On top of a truck's pole, 4.3 m above the floor, sits a navigation laser that must scan in a level plane. It needs a seat that can be trimmed level on site.

Below the seat, four hexagon standoffs with M6 threads 12 mm deep stand on a square of 116 mm, centred on the pole. Above it comes the laser: 0.8 kg, base 106 mm square with well-rounded corners, and two M6 threads 10 mm deep on its centre line, 70 mm apart. These can only be reached from below, in the 55 mm of space between the standoffs. The laser's cable leaves at its side.

The pole sways when the truck brakes, so the seat must not add to that. Indoors, dusty. We build 150 a year.

The standoffs lie outside the laser's base, so one flat plate can serve both patterns. Its four corner screws stay reachable from above with the laser in place. That is what levelling needs: loosen a corner, add shims on the standoff, tighten.

The plate is 138 mm square with 10 mm corner radii, which leaves 11 mm from each corner hole's centre to the edge. All six holes are 6.6 mm clearance holes: four on the 116 mm square and two 70 mm apart for the laser's screws from below.

At 6 mm thick it weighs 0.9 kg and is stiff for a 0.8 kg instrument. An M6 × 14 screw from below then engages 8 mm of the laser's 10 mm thread. S355 plate, laser-cut and painted, needs no machining, because the shims take up any unevenness.

The part in build123d (millimetres):

```python
"""Levelling plate."""

from build123d import *

CLEAR = {3: 3.4, 4: 4.5, 5: 5.5, 6: 6.6, 8: 9, 10: 11, 12: 13.5, 16: 17.5}  # ISO 273 medium
HEAD_PLATE = 138
HEAD_T = 6
HEAD_POSTS, LIDAR_BOLTS = [(x, y) for x in (-58, 58) for y in (-58, 58)], [(-35, 0), (35, 0)]
CUT = Mode.SUBTRACT


def discs(points, d, mode=Mode.ADD):
    with Locations(*points):
        Circle(d / 2, mode=mode)


def holes(points, d):
    discs(points, d, CUT)


with BuildPart() as part:
    with BuildSketch():
        RectangleRounded(HEAD_PLATE, HEAD_PLATE, 10)
        holes(HEAD_POSTS + LIDAR_BOLTS, CLEAR[6])
    extrude(amount=HEAD_T)

result = part.part
```
